A Wi-Fi router stands upright against the side of a robot's equipment box, and this piece holds it there from behind and below. The router weighs 0.24 kg and measures 152 mm wide, 112 mm high and 21 mm thick, with 12 mm corner radii and 2.5 mm feet on its back. From the wall below the router's middle, at the level of the holder's underside, the wall takes two M4 button head screws 31 mm up, 51 mm ahead and 34 mm behind; their heads are 2.2 mm high and must fit behind the router. A 15 mm high strap, 159 mm wide overall, reaches round the router's front and is joined to this piece from 53 mm up. Three a year will do, all for dry rooms.

The router weighs little, but it must not slip out when the robot jolts, and it should lift out upward. A back plate with a shelf does this together with the strap. I fold it from 2 mm aluminium 5052-H32, which bends well and can be welded to the strap, and paint it after welding.

The back is 160 mm wide, so both ends of the 159 mm strap land on it, and 75 mm high, 7 mm above the strap's top edge.

The shelf is 136 mm long. The router's rounded corners leave 128 mm of flat underside, and the shelf supports all of that. It reaches 19 mm out from the wall. With the plate and the router's feet, the router's middle lies 15 mm out, so its weight rests safely on the shelf.

The M4 screws go into the wall through two 5 mm holes, with some play for the folded parts behind.

The model, in CadQuery:

```python
"""Cradle back. Origin on the front box's side, under the middle of the shelf; -y is outward."""

import math

import cadquery as cq

COVER_HOLE = 5  # for M4, where two folded pieces meet
GAP = 0.5  # between the router's front and the strap
BOX_SCREWS = [(75, 168), (160, 168)]  # x, z
ROUTER_X = 126
ROUTER_L = 152
ROUTER_T = 21
ROUTER_FOOT = 2.5
CRADLE_T = 2
CRADLE_Z = 137
CRADLE_H = 75
CRADLE_DEEP = ROUTER_FOOT + ROUTER_T + GAP

t, half = CRADLE_T, ROUTER_L / 2 + 4
c = math.sqrt(0.5)

# The shelf and its square bend of inside radius t
shelf = (
    cq.Workplane("YZ")
    .moveTo(-CRADLE_DEEP + 5, 0)
    .lineTo(-2 * t, 0)
    .threePointArc((-2 * t + 2 * t * c, 2 * t - 2 * t * c), (0, 2 * t))
    .lineTo(-t, 2 * t)
    .threePointArc((-2 * t + t * c, 2 * t - t * c), (-2 * t, t))
    .lineTo(-CRADLE_DEEP + 5, t)
    .close()
    .extrude(half - 12, both=True)
)

back = (
    cq.Workplane("XY", origin=(0, -t, 2 * t))
    .box(2 * half, t, CRADLE_H - 2 * t, centered=(True, False, False))
    .union(shelf)
)

screws = [(x - ROUTER_X, z - CRADLE_Z) for x, z in BOX_SCREWS]
holes = cq.Workplane("XZ").pushPoints(screws).circle(COVER_HOLE / 2).extrude(t)

result = back.cut(holes)
```
